The rear end of an air cylinder pivots in this bracket, 80 of which we need each year. The flat mounting face offers four M6 threads. Take their middle as origin: they lie 16 to either side of it and 20 above and below.

The pivot pin is 13.96 mm, lies crosswise, and its axis is 50 in front of the face. The cylinder's rear fork is 60 wide over its lugs and rounded at 16 about the pin. It rocks by less than 3° in all. Behind the pin nothing else needs room.

The cylinder pushes with 1,178 N and pulls with 990, thousands of times a week. A rail runs alongside, 50.5 from the bracket's middle. The pin must turn freely.

A pin held at both ends and a flat back make a U. Folding it from one 6 mm sheet of S235 gives both without a weld. Zinc plating suits the dusty hall.

Inside it is 61 wide, so the 60 mm fork has 0.5 on each side. Outside it is 73, which leaves 14 to the rail. The inner bends are R7.5, and the four 6.6 holes lie far enough from them for flat-seated button heads.

Load is light for the steel. Each ear takes half the push on 14 x 6 mm, about 7 MPa. The ears therefore taper from 68 high at the bends to 30 at the tip, 72 from the back, with R4 corners.

Folding would shift holes cut in the flat sheet. All are drilled after bending, and the pin's two 14 mm seats are reamed in one pass through both ears. That gives the pin 0.04 of play, of which zinc 0.008 thick takes 0.016.

The part in OpenSCAD (millimetres):

```openscad
// Pivot bracket. A U with tapered ears; its back is x = 0.

$fn = 96;

GRID = 20;  // from the bracket's middle up and down to the screw holes
PIN_D = 14;
BRACKET_T = 6;
BRACKET_IN = 61;
BRACKET_BEND = 7.5;
BRACKET_H = 68;
BRACKET_PIVOT = 50;
BRACKET_L = 72;
BRACKET_TIP = 30;
BRACKET_CORNER = 4;
BRACKET_OUT = BRACKET_IN + 2 * BRACKET_T;
BRACKET_HOLES = [for (y = [-16, 16], z = [-GRID, GRID]) [y, z]];
CLEARANCE_M6 = 6.6;

root = BRACKET_BEND + BRACKET_T;
eps = 0.01;

// Rounded rectangle with its left side on x = 0, centred on y.
module rounded_rectangle(length, width, r) {
    translate([r, r - width / 2])
        offset(r = r)
            square([length - 2 * r, width - 2 * r]);
}

module u_profile() {
    difference() {
        rounded_rectangle(4 * BRACKET_L, BRACKET_OUT, root);
        translate([BRACKET_T, 0])
            rounded_rectangle(4 * BRACKET_L, BRACKET_IN, BRACKET_BEND);
    }
}

// Side view: x along the ear, y up. Only the corners at the tip are rounded.
module ear() {
    difference() {
        hull() {
            translate([0, -BRACKET_H / 2])
                square([root, BRACKET_H]);
            offset(r = BRACKET_CORNER)
                offset(delta = -BRACKET_CORNER)
                    polygon([
                        [0, -BRACKET_H / 2],
                        [root, -BRACKET_H / 2],
                        [BRACKET_L, -BRACKET_TIP / 2],
                        [BRACKET_L, BRACKET_TIP / 2],
                        [root, BRACKET_H / 2],
                        [0, BRACKET_H / 2]
                    ]);
        }
        translate([BRACKET_PIVOT, 0])
            circle(d = PIN_D);
    }
}

module bracket() {
    difference() {
        intersection() {
            linear_extrude(height = 2 * BRACKET_H, center = true)
                u_profile();
            rotate([90, 0, 0])
                linear_extrude(height = 2 * BRACKET_OUT, center = true)
                    ear();
        }
        for (p = BRACKET_HOLES)
            translate([-eps, p[0], p[1]])
                rotate([0, 90, 0])
                    cylinder(d = CLEARANCE_M6, h = BRACKET_T + 2 * eps);
    }
}

bracket();
```
